Covers the rear half of a cable-chain trough in a floor rail, and guides one run of the chain. Distances are from the rail's centreline and from the floor.

- Trough floor: top at 110; M5 screws at 171 out, on ties 1,040 apart; sections 2,500 long.
- Chain: its outer side runs at 151, its top at 188.
- A tow bracket 5 thick travels along the centreline and must pass between this deck and the front one. Its foot rides under this deck, 199 high and up to 120 out.
- The chain's cables, up to 21 thick, travel with the carriage and rise to it through the same slot, in one row on the centreline.
- Carriage: its underside passes overhead at 289; the oil lines that cross beneath it reach down to 283.
- Pinion guard on the carriage: from 120 outward, underside at 218.
- Rack beam: begins at 195.
- Spatter and grinding dust fall on it; nobody walks on it.
- 240 a year.

One bent sheet can be roof, chain guide and foot at once, so the deck is laser-cut from 2 mm DC01 and folded at four lines.

From the middle outward:

- The roof starts 22 mm from the centreline, which leaves the tow bracket 19.5 mm to the side and the thickest cables 11.5. Its top at 278 stays 11 mm under the carriage and 5 under the oil lines.
- At 115 it steps down to a shelf with its top at 208. Without the step the pinion guard would strike it; now 5 mm remain beside the guard and 10 under it, and 7 above the bracket's foot.
- The outer wall stands at 155, 4 mm from the chain, and keeps the run straight.
- The foot turns outward to 181 and takes three M5 screws, which can be reached from above and clear the rack beam by 14 mm.

The length is 2,498, so neighbouring decks do not touch. The rim is dressed and the sheet powder-coated.

The model, in build123d:

```python
"""Trough deck."""

import math
from build123d import *

def grid(us, vs):
    return [(u, v) for u in us for v in vs]


def both(*sizes):
    return sorted(way * size for size in sizes for way in (-1, 1))


CLEAR = {3: 3.4, 4: 4.5, 5: 5.5, 6: 6.6, 8: 9, 10: 11, 12: 13.5, 16: 17.5, 20: 22}  # ISO 273, medium
SHEET = 2
SECTION = 5000
TIE_H = 60
TIE_Z = 48
TROUGH = SECTION / 2
TROUGH_TIES = (-1040, 0, 1040)
X_CHAIN_H = 62
X_CHAIN_R = 150
X_CHAIN_Y = -30
X_CHAIN_PLAY = 4
X_CHAIN_RUNS, X_CHAIN_EDGES, TROUGH_WALLS, TROUGH_SCREWS, TROUGH_EDGES = ([X_CHAIN_Y + y for y in both(X_CHAIN_R + out)] for out in (0, X_CHAIN_H / 2, X_CHAIN_H / 2 + X_CHAIN_PLAY, 51, 61))  # front, back
TROUGH_Z = TIE_Z + TIE_H
DECK_HALF, DECK_TOP, DECK_SLOT, DECK_SHELF = 115, 278, 22, 206
AXES = {"x": Vector(1, 0, 0), "y": Vector(0, 1, 0), "z": Vector(0, 0, 1)}
CUT = Mode.SUBTRACT


def across(axis, level):
    return {"x": Plane.YZ.offset(level), "y": Plane.XZ.offset(-level), "z": Plane.XY.offset(level)}[axis]


def outline(corners):
    """A face through corners (u, v), or (u, v, radius) where they are rounded."""
    spots, turns = [Vector(*c[:2]) for c in corners], []
    for k, (corner, here) in enumerate(zip(corners, spots)):
        back, on = (spots[k - 1] - here).normalized(), (spots[(k + 1) % len(spots)] - here).normalized()
        radius, half = corner[2] if len(corner) > 2 else 0, math.acos(max(-1, back.dot(on))) / 2
        leg = radius / math.tan(half)
        turns.append([here + back * leg, here + (back + on).normalized() * (radius / math.sin(half) - radius), here + on * leg] if radius else [here])
    edges = []
    for turn, following in zip(turns, turns[1:] + turns[:1]):
        edges += [Edge.make_three_point_arc(*turn)] if len(turn) == 3 else []
        edges += [Edge.make_line(turn[-1], following[0])] if (turn[-1] - following[0]).length > 1e-6 else []
    face = Face(Wire(edges))
    return face if face.normal_at().Z > 0 else -face


def prism(axis, corners, start, end, mode=Mode.ADD, taper=0):
    with BuildSketch(across(axis, start)) as sketch:
        add(outline(corners))
    return extrude(sketch.sketch, amount=abs(end - start), dir=AXES[axis] * math.copysign(1, end - start), taper=taper, mode=mode)


def rounds(axis, d, spots, start, end, mode=Mode.ADD):
    with BuildSketch(across(axis, start)) as sketch:
        with Locations(*spots):
            Circle(d / 2)
    return extrude(sketch.sketch, amount=abs(end - start), dir=AXES[axis] * math.copysign(1, end - start), mode=mode)


def holes(axis, d, spots, start, end):
    rounds(axis, d, spots, start, end, CUT)


def folded(axis, line, t, start, end, radius=None):
    """A bent sheet: line is one of its faces, and the metal lies to the left of it."""
    radius, spots = radius or t, [Vector(*p) for p in line]
    ways = [(b - a).normalized() for a, b in zip(spots, spots[1:])]
    face, back = [], []
    for here, before, after in zip(spots, ways[:1] + ways, ways + ways[-1:]):
        turn = before.cross(after).Z
        inner = here + Vector(-(before + after).Y, (before + after).X) * (t / (1 + before.dot(after)))
        near, far = (0, 0) if abs(turn) < 1e-9 else (radius + t, radius) if turn > 0 else (radius, radius + t)
        face.append((here.X, here.Y, near))
        back.append((inner.X, inner.Y, far))
    prism(axis, face + back[::-1], start, end)


side = 1

foot, ridge, (wall, screws, edge) = TROUGH_Z + SHEET, DECK_HALF - SHEET, (abs(pair[side]) for pair in (TROUGH_WALLS, TROUGH_SCREWS, TROUGH_EDGES))
with BuildPart() as deck:
    folded("x", [(DECK_SLOT, DECK_TOP - SHEET), (ridge, DECK_TOP - SHEET), (ridge, DECK_SHELF), (wall, DECK_SHELF), (wall, foot), (edge, foot)], SHEET, *both(TROUGH / 2 - 1), radius=3)
    holes("z", CLEAR[5], grid(TROUGH_TIES, [screws]), foot, foot + SHEET)

result = deck.part
```
